One of two uprights that carry a tilting mirror cabinet indoors, this part takes up to 260 N down and 85 N forward at the pivot, and 85 N rearward through a peg 545 mm below it. Measured from the pivot axis, it mates with an M6 pivot screw with 22 mm of plain shank; a 40 mm washer, 6 thick, that must stand 4 proud of the inner face; 8 mm pegs entering 14 deep at 545 down, at -15, 0 and +15 across; a stretcher end 66 x 18 centred 768 down, drawn up by countersunk M5 screws at 753 and 783; and 20 mm thick feet on the front and rear edges from 740 to 862 down, each on 8 x 30 dowels at 800 and 842. We need 40,000 a year.

The post is a column with a bending load, and most of its shape comes from what plugs into it. It is oak, 886 x 50 x 20 mm, routed on both faces, with the dowel and stretcher-screw holes drilled in a jig.

At 20 mm thick it matches the feet, bears only on the pivot screw's plain shank, and leaves 5 mm behind peg holes 15 deep. The washer presses into a 39.9 mm seat 2 deep, so 4 mm stands out. The 50 mm width leaves 5 mm of wood beside that seat, and the arched top leaves 4 above it, less the edge rounding at the face. The width also leaves 13 mm between the points of opposite dowel holes.

Above the feet, the peg holes are the weakest section: 85 N x 545 mm / 6,100 mm³ is 8 MPa, far below oak's strength along the grain. The edges of both faces are rounded 3 mm.

CAD program (FreeCAD, mm):

```python
"""Post, lying flat: the origin is on the pivot axis at the inner face, and +X points up the post.

PIVOT_Z, POST_FOOT, STRETCHER_Z, FOOT_DOWEL_ZS and STAND_SCREW_ZS are heights from the floor.
"""

import FreeCAD as App
import Part
from FreeCAD import Vector

SIDES = (1, -1)  # upper, lower stretcher screw
STAND_DOWEL = 8
DOWEL_HOLE = 16
PIVOT_Z, POST_W, POST_T, POST_R, POST_FOOT, POST_HEAD, ARCH_RISE = 958, 50, 20, 3, 96, 24, 17
STRETCHER_Z = 190
STAND_PITCH, STAND_HEAD = 30, 11.2  # ISO 10642 M5
STAND_CLEAR = 5.5
FOOT_DOWEL_ZS = (116, 158)
PEG_DROP, PEG_PITCH, PEG_HOLE = 545, 15, 15
PEG_D = 8
WASHER_D = 40
WASHER_SEAT = 2
WASHER_GRIP = 0.1
PIVOT_CLEAR = 6.5
PEG_SPOTS = [(-PEG_DROP, k * PEG_PITCH) for k in (-1, 0, 1)]  # three leans
STAND_SCREW_ZS = [STRETCHER_Z + s * STAND_PITCH / 2 for s in SIDES]

DOWN = Vector(0, 0, -1)


def jig_hole(diameter, depth):
    """Blind hole that ends in the drill's point."""
    shank = Part.makeCylinder(diameter / 2, depth, Vector(0, 0, 0), Vector(0, -1, 0))
    point = Part.makeCone(diameter / 2, 0, 0.3 * diameter, Vector(0, -depth, 0), Vector(0, -1, 0))
    return shank.fuse(point)


def post_outline():
    foot, shoulder = POST_FOOT - PIVOT_Z, POST_HEAD - ARCH_RISE
    upper_shoulder = Vector(shoulder, POST_W / 2, 0)
    lower_shoulder = Vector(shoulder, -POST_W / 2, 0)
    sides = Part.makePolygon(
        [upper_shoulder, Vector(foot, POST_W / 2, 0), Vector(foot, -POST_W / 2, 0), lower_shoulder]
    )
    arch = Part.Arc(lower_shoulder, Vector(POST_HEAD, 0, 0), upper_shoulder).toShape()
    return Part.Wire(sides.Edges + [arch])


post = Part.Face(post_outline()).extrude(Vector(0, 0, -POST_T))
rims = [edge for edge in post.Edges if edge.BoundBox.ZLength < POST_T / 2]
post = post.makeFillet(POST_R, rims)

post = post.cut(Part.makeCylinder((WASHER_D - WASHER_GRIP) / 2, WASHER_SEAT, Vector(0, 0, 0), DOWN))
post = post.cut(Part.makeCylinder(PIVOT_CLEAR / 2, POST_T, Vector(0, 0, 0), DOWN))

for x, y in PEG_SPOTS:
    post = post.cut(Part.makeCylinder(PEG_D / 2, PEG_HOLE, Vector(x, y, 0), DOWN))

for z in STAND_SCREW_ZS:
    start = Vector(z - PIVOT_Z, 0, -POST_T)
    clearance = Part.makeCylinder(STAND_CLEAR / 2, POST_T, start)
    # 90 degree countersink
    countersink = Part.makeCone(STAND_HEAD / 2, 0, STAND_HEAD / 2, start)
    post = post.cut(clearance).cut(countersink)

for z in FOOT_DOWEL_ZS:
    dowel_hole = jig_hole(STAND_DOWEL, DOWEL_HOLE)
    dowel_hole.translate(Vector(z - PIVOT_Z, POST_W / 2, -POST_T / 2))
    post = post.cut(dowel_hole)
    dowel_hole.rotate(Vector(z - PIVOT_Z, 0, 0), Vector(0, 0, 1), 180)
    post = post.cut(dowel_hole)

result = post
Part.show(result)
```
